A vertical belt guide hangs on the carriage of a horizontal one. Your part joins the two. Heights are from the machine's table, x from the centre line.

Behind it is the carriage's flat face, 96 mm wide, from 165.5 to 235.5 mm. The carriage's sloping edges go on to 155.5 and 245.5 mm. It has M5 threads at x = ±42, heights 177.5 and 223.5, and two 4 mm dowels that stand out at x = ±42, height 200.5.

In front is the back of the vertical profile, 45 mm wide, from 176 to 378 mm. A T-slot for M5 nuts runs up its middle, with a 6.2 mm mouth. Below 176 mm follows the profile's end housing, 58 mm wide, which stands 11.5 mm further back than the profile. It must not touch the carriage.

The head tips the joint forward with 11 N m and speeds up at 2 m/s² all day. The vertical guide must go back square after service. Sixty a year.

The housing stands 11.5 mm behind the profile, so the joint has to be thicker than that. I take 12 mm of 6061-T6 and cut a notch 61 mm wide up to height 179. The housing sits in it with 1.5 mm at each side, 3 mm above and 0.5 mm to the carriage. Holes of 8 mm relieve the notch's corners.

The plate is laser-cut, then counterbored from both faces. The carriage's four screws go in from the front. Two screws for the T-slot, at 265 and 335 mm, go in from behind, above the carriage, once the vertical guide is in place. All heads are sunk.

For squareness, two reamed holes fit the carriage's dowels. Two 6 mm pins, 128 mm apart, stand in the slot's mouth.

Across the upper carriage screws, whose counterbores leave 81 mm of the width, 11 N m gives 11,000 / (81 x 12² / 6) = 5.7 MPa, so strength isn't the issue. Above 260 mm I taper the plate to the profile's width to save moving mass.

The model, in FreeCAD:

```python
"""Head plate, drawn lying on its back: y is the height from the table, and z runs forward from the carriage's face."""

import FreeCAD as App
import Part
from FreeCAD import Vector

Z = Vector(0, 0, 1)
SIDES = (-1, 1)


def corners(a, b):
    """The four corners of an a by b pattern about the origin."""
    return [(i * a / 2, j * b / 2) for i in SIDES for j in SIDES]


def span(half):
    return (-half, half)


CLEAR = {3: 3.4, 4: 4.5, 5: 5.5, 6: 6.6, 8: 9}
COUNTERBORE, HEAD_SINK = {3: 6.5, 4: 7.8, 5: 9.5, 6: 11}, 0.5
DOWEL_SEAT = {4: 3.98, 6: 5.98}
DOWEL_HOLE = 4.02
PROFILE = 45
CARRIAGE_SCREWS, CARRIAGE_DOWELS = corners(84, 46), span(42)
PROFILE_L = {"X": 1387, "Y": 722, "Z": 202}
TABLE_Z = 730
BEAM_Z = TABLE_Z + 200.5
Z_CARRIAGE_H, Z_TRAVEL = 241, (-4, 76)
BACK_T, BACK, BACK_NOTCH, BACK_SLOT_H, BACK_PIN_H = 12, (span(50), (162, 350)), 30.5, (265, 335), (190, 318)
Z_MODULE_H = Z_CARRIAGE_H + sum(Z_TRAVEL) / 2


def drill(shape, points, way, d, depth):
    """Holes that start at the points and run along a way."""
    return shape.cut([Part.makeCylinder(d / 2, depth, Vector(*p), way) for p in points])


def counterbore(shape, points, way, size, depth, sink=None):
    """Clearance holes for cap screws, with room for their heads."""
    shape = drill(shape, points, way, CLEAR[size], depth)
    return drill(shape, points, way, COUNTERBORE[size], sink or size + HEAD_SINK)


def slab(points, thickness):
    """A flat plate through corner points; a third number rounds that corner."""
    wire = Part.makePolygon([Vector(p[0], p[1], 0) for p in points + points[:1]])
    solid = Part.Face(wire).extrude(Z * thickness)
    for radius in sorted({p[2] for p in points if p[2]}):
        spots = [Vector(p[0], p[1], thickness / 2) for p in points if p[2] == radius]
        edges = [e for e in solid.Edges if any((e.CenterOfMass - s).Length < 1e-4 for s in spots)]
        solid = solid.makeFillet(radius, edges)
    return solid


def both_sides(half):
    """The right half of an outline, and its mirror image."""
    return [*half, *[(-p[0], *p[1:]) for p in reversed(half) if p[0]]]


(left, right), (low, high) = BACK
notch = Z_MODULE_H - PROFILE_L["Z"] / 2 + 3
plate = slab(both_sides([(BACK_NOTCH, notch, 0), (BACK_NOTCH, low, 2), (right, low, 4), (right, high - 90, 20), (PROFILE / 2, high, 6)]), BACK_T)
plate = drill(plate, [(s * (BACK_NOTCH - 2), notch - 2, 0) for s in SIDES], Z, 8, BACK_T)
plate = counterbore(plate, [(x, BEAM_Z - TABLE_Z + y, BACK_T) for x, y in CARRIAGE_SCREWS], -Z, 5, BACK_T)
plate = counterbore(plate, [(0, h, 0) for h in BACK_SLOT_H], Z, 5, BACK_T)
plate = drill(plate, [(x, BEAM_Z - TABLE_Z, 0) for x in CARRIAGE_DOWELS], Z, DOWEL_HOLE, BACK_T)
plate = drill(plate, [(0, h, 0) for h in BACK_PIN_H], Z, DOWEL_SEAT[6], BACK_T)

result = plate
Part.show(result)
```
